- Cap on the outer side of a walking robot's knee. It takes the knocks from door frames and furniture, and holds a small light that shows the leg is live.
- Datum: the knee axis where it meets a flat land on the shin's cover. X runs down the shin, Z outward.
- It moves with the shin. The thigh's cover ends in a round notch of 59.5 mm radius about the knee axis and turns past it by up to 135 degrees.
- Above and behind the axis the land ends 43 mm from it; below and ahead it is the floor of an egg-shaped recess in the shin's cover. At the land the recess's wall stands 45.4 mm ahead of the axis and 80.4 below it; it is about 6 mm high ahead and 11 below.
- Light: 6 mm in diameter, 5 long, with its foot 2 mm above the land. Its lead comes through a 3 mm hole in the land at x = 68.
- Overall width limit: it may stand at most 15 mm off the land.
- Indoor use. The same part serves both legs: 24,000 a year.

Knocks and a hollow domed shape point to moulded PC-ABS with a wall of about 2 mm, which springs back where a thicker cap would show sink marks. The wall thins to about 1.6 mm by the light and thickens to 2.6 in the boss's flank, where a faint sink mark may show.

The outline is a blunt egg, 90 mm wide, which leaves 0.4 mm to the recess's wall. It reaches 54 mm above the axis, 5.5 short of the thigh's notch, and 80 mm below it, so that it also covers the light's lead at x = 68. It is symmetrical across its width, so one mould serves both legs.

The dome is 10 mm high. A round boss of 66 mm diameter over the axis stands 2.5 mm higher, at 12.5. The light ends only 7 mm above the land, so a flat door frame meets the boss first. A 6.1 mm hole takes the light.

There are no screws: the rim is taped down where it meets the land, and the hollow leaves room for the lead.

CAD program (CadQuery, mm):

```python
"""Outer knee guard."""

import math
import cadquery as cq

HALF, UP, DOWN = 45, 54, 80
HEIGHT = 10
WALL = 2
HUB = (33, 2.5)
HUB_BEVEL = (3, 4, 1.2)
LIGHT_X = 68
LIGHT_D = 6


def egg(half, up, down, z=0):
    """A guard's outline: blunt, and longer toward +X."""
    power, edges = 2 / 2.3, []
    for high in (down, -up):
        fine = []
        for k in range(201):
            t = k * math.pi / 200
            rise = abs(math.sin(t)) ** power if 0 < k < 200 else 0
            across = math.copysign(abs(math.cos(t)) ** power, math.cos(t))
            fine.append(cq.Vector(high * rise, -half * across, z))
        run = [0]
        for a, b in zip(fine, fine[1:]):
            run.append(run[-1] + (b - a).Length)
        points = [fine[0]]
        for k in range(1, 12):
            s = run[-1] * k / 12
            i = sum(length <= s for length in run) - 1
            points.append(fine[i] + (fine[i + 1] - fine[i]) * ((s - run[i]) / (run[i + 1] - run[i])))
        points.append(fine[-1])
        speed = math.copysign(run[-1] / 12, high)
        ways = [cq.Vector(speed, 0, 0), cq.Vector(-speed, 0, 0)]
        edges.append(cq.Edge.makeSpline(points, tangents=ways, parameters=list(range(13)), scale=False))
    return cq.Wire.assembleEdges(edges)


def dome(depth=0):
    wires = []
    for a in (0, 16, 32, 48, 62, 74, 82):
        t = math.radians(a)
        sizes = [(v - depth) * math.cos(t) ** 0.55 - 0.6 * math.sin(t) for v in (HALF, UP, DOWN)]
        wires.append(egg(*sizes, (HEIGHT - depth) * math.sin(t) - 0.01 * bool(depth)))
    return cq.Workplane(obj=cq.Solid.makeLoft(wires))


def guard_body(depth=0):
    """The dome with its boss, or what lies deeper than depth in them."""
    (wider, foot, rise), r, top = HUB_BEVEL, HUB[0] - depth, HEIGHT + HUB[1] - depth
    crown = (r**2 + rise**2) / (2 * rise)
    half_turn = math.asin(r / crown) / 2
    boss = (
        cq.Workplane("XZ")
        .moveTo(0, top)
        .lineTo(0, foot - depth)
        .lineTo(r + wider, foot - depth)
        .lineTo(r, top - rise)
        .threePointArc(
            (crown * math.sin(half_turn), top - crown * (1 - math.cos(half_turn))),
            (0, top),
        )
        .close()
        .revolve(360, (0, 0, 0), (0, 1, 0))
        .rotate((0, 0, 0), (0, 0, 1), 45)
    )
    return dome(depth).union(boss)


light = True

cap = guard_body().cut(guard_body(WALL))
if light:
    cap = cap.cut(
        cq.Workplane("XY", origin=(LIGHT_X, 0, 0))
        .circle(LIGHT_D / 2 + 0.05)
        .extrude(20, both=True)
    )

result = cap
```
